Inside a charging connector for 1,000 V and 100 A, five contacts sit loose in the head from behind. One part must lock them all. Plugging in pushes them back with up to 100 N in total.

Datum: the earth contact's axis at the contacts' seat, x backward, z up. All collars lie between x 0 and 3.

| Contact | y, z | Barrel | Collar |
|---|---|---|---|
| Earth | 0, 0 | 8 | 11.5 |
| Two pilots | ±8, 11.2 | 3.5 | 7.5 |
| Two DC | ±13.5, -43.5 | 11.5 | 15 |

A 3 mm thermometer lies against each DC barrel at y ±20.75, from x 17 backward. The head has bosses for 3.5 mm tapping screws at (±17, 0) and (0, -17), ending at x 12.

The handle shells' rim must be trapped behind the head's edge at x 24, in a 2.75 mm gap. The shells leave 57 mm of width, from z -55 to 19.5, with 16.5 mm upper corner radii and lower corners cut 10 x 11. The part reaches the contacts through an opening in the rim, which ends in a 10.5 mm radius round each DC axis. Yearly need: 2,000.

One plate with sleeves locks all five contacts and leaves the gap that traps the shells, which close into it from the sides once the plate is screwed down. It is injection moulded in flame-retardant PA6 with 30% glass, which insulates and stays stiff beside warm contacts.

The plate is 2.5 mm thick and starts at x 26.75, which leaves the 2.75 mm gap for the shells' rim. Its outline stays 0.6 mm inside the shells.

From it a sleeve runs forward over each barrel to x 3 and bears on the collar. The sleeves also part the live barrels from each other. Their bores are 1 mm over the barrel at the back and taper by 0.5° a side, so the part leaves the mould and the barrels still pass.

The thermometers' bores break into the DC bores, so each sensor can touch its barrel. Play in the bores could part the two by 0.5 mm, so the sensor is glued to the barrel.

The thermometers' sleeves are only 5 mm across, with a 0.8 mm wall, so that they clear the opening in the shells' rim by 0.75 mm. They need that room, because the plate has 0.2 mm of play on its screws. The screws sit 17 mm from the earth contact's axis and the thermometers 43.5 mm below it, so down there the plate can swing 0.5 mm sideways. Sleeves of 6.3 mm would clear the opening by only 0.1 mm, and the shells could catch on them.

At the screws the plate dips into three cups that stand on the head's bosses at x 12. The screw heads disappear in them, and short screws suffice.

The model, in OpenSCAD:

```openscad
// Contact retainer.

$fn = 96;

DRAFT = 0.5;
WELL_DEPTH = 35.5;
PILOTS = [[-8, 11.2], [8, 11.2]];
DC_PITCH = 27;  // IEC 62196-3 configuration FF, pins of 8
DC_DROP = 43.5;
DC_POLES = [[-DC_PITCH / 2, -DC_DROP], [DC_PITCH / 2, -DC_DROP]];  // plus under PP, minus under CP: on the face, flat up, CP and minus are on the left
HEAD_TOP = 22;
HEAD_IN = 38;
GUN_WALL = 2.5;
SEAT_X = WELL_DEPTH - HEAD_IN + GUN_WALL;  // the contacts' collars bear here
HEAD_SCREWS = [[-17, 0], [17, 0], [0, -17]];
HEAD_BOSS_L = 12;
COLLAR_L = 3;
RETAINER_X = 26.75;
DC_CONTACT = [8, 11, 15, 11.5, 8.2, 24];
EARTH_CONTACT = [6, 9, 11.5, 8, 5.5, 27.5];
PILOT_CONTACT = [3, 5, 7.5, 3.5, 1.6, 20];
PROBE_D = 3;
PROBES = [for (way = [-1, 1]) [way * (DC_PITCH + DC_CONTACT[3] + PROBE_D) / 2, -DC_DROP]];
GUN_HALF = 31;
GUN_BOTTOM = -57.5;
GUN_CHAMFER = [11, 13];

back = RETAINER_X + GUN_WALL;
cup = SEAT_X + HEAD_BOSS_L;
collar = SEAT_X + COLLAR_L;
eps = 0.01;

// A drafted round along the connector's axis, from x down to end, where it is narrower.
module peg(x, at, d, end) {
    length = x - end;
    translate([x, at[0], at[1]])
        rotate([0, -90, 0])
            cylinder(h = length, r1 = d / 2, r2 = d / 2 - length * tan(DRAFT));
}

// The body across: round shoulders, flat cheeks, chamfered belly.
module gun_section(inset) {
    lean = tan(2 * DRAFT);
    r = GUN_HALF - inset;
    top = HEAD_TOP - inset - r * lean;
    bottom = GUN_BOTTOM + inset;
    belly = GUN_HALF - GUN_CHAMFER[0] - inset / 2;
    cheek = GUN_BOTTOM + GUN_CHAMFER[1] + inset / 3;
    shoulder = 19 - inset;
    corner = 4 - inset;

    hull() {
        offset(r = corner) offset(delta = -corner)
            polygon([
                [belly, bottom + belly * lean],
                [r, cheek],
                [r, top - shoulder],
                [-r, top - shoulder],
                [-r, cheek],
                [-belly, bottom + belly * lean]
            ]);
        for (way = [-1, 1])
            translate([way * (r - shoulder), top - shoulder])
                circle(shoulder);
    }
}

module contact_sleeves(places, contact) {
    for (at = places)
        peg(RETAINER_X + eps, at, contact[3] + 4.6, collar);
}

module contact_bores(places, contact) {
    for (at = places)
        peg(back + eps, at, contact[3] + 1, collar - eps);
}

difference() {
    union() {
        translate([RETAINER_X, 0, 0])
            rotate([90, 0, 90])
                linear_extrude(GUN_WALL)
                    gun_section(GUN_WALL + 0.6);
        for (at = PROBES)
            peg(RETAINER_X + eps, at, PROBE_D + 2, collar);  // slim, to clear the shells' rim
        contact_sleeves([[0, 0]], EARTH_CONTACT);
        contact_sleeves(PILOTS, PILOT_CONTACT);
        contact_sleeves(DC_POLES, DC_CONTACT);
        for (at = HEAD_SCREWS)
            peg(RETAINER_X + eps, at, 12, cup);
    }

    contact_bores([[0, 0]], EARTH_CONTACT);
    contact_bores(PILOTS, PILOT_CONTACT);
    contact_bores(DC_POLES, DC_CONTACT);
    for (at = PROBES)
        peg(back + eps, at, PROBE_D + 0.4, collar - eps);
    for (at = HEAD_SCREWS) {
        peg(back + eps, at, 8, cup + GUN_WALL);
        peg(cup + GUN_WALL + eps, at, 3.9, cup - eps);
    }
}
```
